Behind the door of an outdoor panel, an earthed cover must keep hands off live parts while the breaker handles stay within reach; 60,000 a year are needed, for -25 to 40 °C. From the centre line and the box's underside, the walls are at x ±179.5, or ±178 at the floor's weld flanges up to 16 mm, the floor's top is at 1.5 mm and the hood at 887.5, or 886 at the flanges that carry it, and M5 screws sit at x ±164.5, 443 and 844.5 up, and at x 26 and 66, 16.5 up. Two columns of 16 breakers, 25.4 mm apart from 126 up, put 46 mm long noses through at x ±38, with the top three places on the left and top two on the right in use; the main breaker's 55 × 64 mm hump is centred 640.5 up, an unused place must stand a 50 N push, and the lower screws take 190 N downward from the floor.

Twenty-seven of the 32 places start out closed but must open later without a saw, so the cover is stamped with twist-outs. It is 1.2 mm galvanised sheet, powder coated, with 2 mm left at each wall and 0.5 mm at the floor's weld flanges.

- **Twist-outs:** each is 44.4 × 23.8 mm between 1.6 mm slits and hangs on two 3 mm ties. A central 50 N push shears them at 50 / (2 × 3 × 1.2) = 7 MPa. The push also bends them, and at the edge twists them, which is to be tested.
- **Ribs:** the strip between the columns is only 29 mm wide. Two ribs, 4 mm high and together as long as the columns, stiffen it, so a push spreads over many ties.
- **Windows:** the five places in use are cut open. The main's window is 57 × 66 mm, at least 1 mm clear all round.
- **Sides:** 12 mm flanges turn forward and stiffen the long edges.
- **Lower screws:** the floor's pull bears on their holes with 95 / (5 × 1.2) = 16 MPa.

The part in FreeCAD (millimetres):

```python
"""Dead front."""

import FreeCAD as App
import Part
from FreeCAD import Vector

T = 1.5  # the box's steel sheet; this cover's is FRONT_T
BOX_W = 362
BOX_H = 887.5
INNER = BOX_W / 2 - T
LATCH_X = 46
DIMPLE_D = 4
HIGH_DIMPLES = [(-87, 828.5), (-96, 828.5)]
RIVET_Z = 443
BRACKET_W = 28
BRACKET_SCREW = 15
BRACKET_ZS = (RIVET_Z, HIGH_DIMPLES[0][1] + (DIMPLE_D + BRACKET_W) / 2)
BRACKET_XS = (LATCH_X - 20, LATCH_X + 20)  # lower brackets; they hang the floor's pull on the dead front
PITCH, ROW_1 = 25.4, 126  # one-inch plug-in breakers
ROWS = [ROW_1 + i * PITCH for i in range(16)]
RAIL_Y = (ROWS[0] + ROWS[-1]) / 2
NOSE_X = 38
NOSE_L = 46
SINGLES, DOUBLE = ROWS[-3:], ROWS[-2:]
MAIN_Y = 550
PIVOT_Y = 64
HANDLE_AT = Vector(26.5, 5, 0)
HANDLE_Y = PIVOT_Y + HANDLE_AT.x
ESCUTCHEON = (55, 64)
FRONT_W, FRONT_T, FRONT_GAP, FRONT_FLANGE, SLIT, TWIST_TIE = 355, 1.2, 3.5, 12, 1.6, 3
FRONT_RIB, FRONT_RIB_ZS = dict(l=196, w=10, r=4, h=4), (RAIL_Y - 104, RAIL_Y + 104)  # between the columns; they spread a push over many ties
WINDOW_X = NOSE_X + 0.3  # in the middle of a breaker's play
FRONT_SCREWS = [(s * (INNER - BRACKET_SCREW), z) for z in BRACKET_ZS for s in (-1, 1)] + [(x, T + BRACKET_SCREW) for x in BRACKET_XS]


def bent_block(inset, radius):
    """Block inside the front's outline, with its two long back edges (toward +y) rounded."""
    width = FRONT_W - 2 * inset
    block = Part.makeBox(width, FRONT_FLANGE - inset, BOX_H - 2 * FRONT_GAP, Vector(-width / 2, -FRONT_FLANGE, FRONT_GAP))
    edges = [
        e for e in block.Edges
        if abs(e.CenterOfMass.y + inset) < 0.01 and abs(abs(e.CenterOfMass.x) - width / 2) < 0.01
    ]
    return block.makeFillet(radius, edges)


def opening(x, z, width, height):
    """Rectangular block through the sheet, centred on x and z."""
    return Part.makeBox(width, FRONT_T, height, Vector(x - width / 2, -FRONT_T, z - height / 2))


def rounded_rectangle(y, z, width, height, r):
    """Upright rounded rectangle, centred on x = 0 and z."""
    a, b = width / 2, height / 2
    k = r * (1 - 0.5 ** 0.5)

    def p(px, pz):
        return Vector(px, y, z + pz)

    return Part.Wire([
        Part.LineSegment(p(-a + r, -b), p(a - r, -b)).toShape(),
        Part.Arc(p(a - r, -b), p(a - k, -b + k), p(a, -b + r)).toShape(),
        Part.LineSegment(p(a, -b + r), p(a, b - r)).toShape(),
        Part.Arc(p(a, b - r), p(a - k, b - k), p(a - r, b)).toShape(),
        Part.LineSegment(p(a - r, b), p(-a + r, b)).toShape(),
        Part.Arc(p(-a + r, b), p(-a + k, b - k), p(-a, b - r)).toShape(),
        Part.LineSegment(p(-a, b - r), p(-a, -b + r)).toShape(),
        Part.Arc(p(-a, -b + r), p(-a + k, -b + k), p(-a + r, -b)).toShape(),
    ])


front = bent_block(0, 2 * FRONT_T).cut(bent_block(FRONT_T, FRONT_T))

openings = []
for column, used in ((-WINDOW_X, SINGLES), (WINDOW_X, DOUBLE)):
    for i in range(len(ROWS) + 1):  # slits leave each twist-out on two ties
        z = RAIL_Y + (i - len(ROWS) / 2) * PITCH
        openings.append(opening(column, z, NOSE_L, SLIT))
        for s in (-1, 1):
            openings.append(opening(column + s * NOSE_L / 2, z, SLIT, PITCH - TWIST_TIE))
    openings.append(opening(column, sum(used) / len(used), NOSE_L + SLIT, len(used) * PITCH))
slits = openings[0].multiFuse(openings[1:]).removeSplitter()
slits = slits.common(opening(0, RAIL_Y, FRONT_W, len(ROWS) * PITCH + SLIT))
front = front.cut(slits)

escutcheon = rounded_rectangle(0, MAIN_Y + HANDLE_Y, ESCUTCHEON[0] + 2, ESCUTCHEON[1] + 2, 2)
front = front.cut(Part.Face(escutcheon).extrude(Vector(0, -FRONT_T, 0)))
for x, z in FRONT_SCREWS:
    front = front.cut(Part.makeCylinder(3, FRONT_T, Vector(x, 0, z), Vector(0, -1, 0)))
front = front.removeSplitter()

l, w, r, h = FRONT_RIB.values()


def rib(level, z):
    """Rib with 45 degree sides, rising from the level towards -y."""
    return Part.makeLoft([
        rounded_rectangle(-level, z, w + 2 * h, l + 2 * h, r + h),
        rounded_rectangle(-level - h, z, w, l, r),
    ], True, True)


for z in FRONT_RIB_ZS:
    front = front.fuse(rib(FRONT_T, z)).removeSplitter()
    front = front.cut(rib(0, z))

result = front.removeSplitter()
Part.show(result)
```
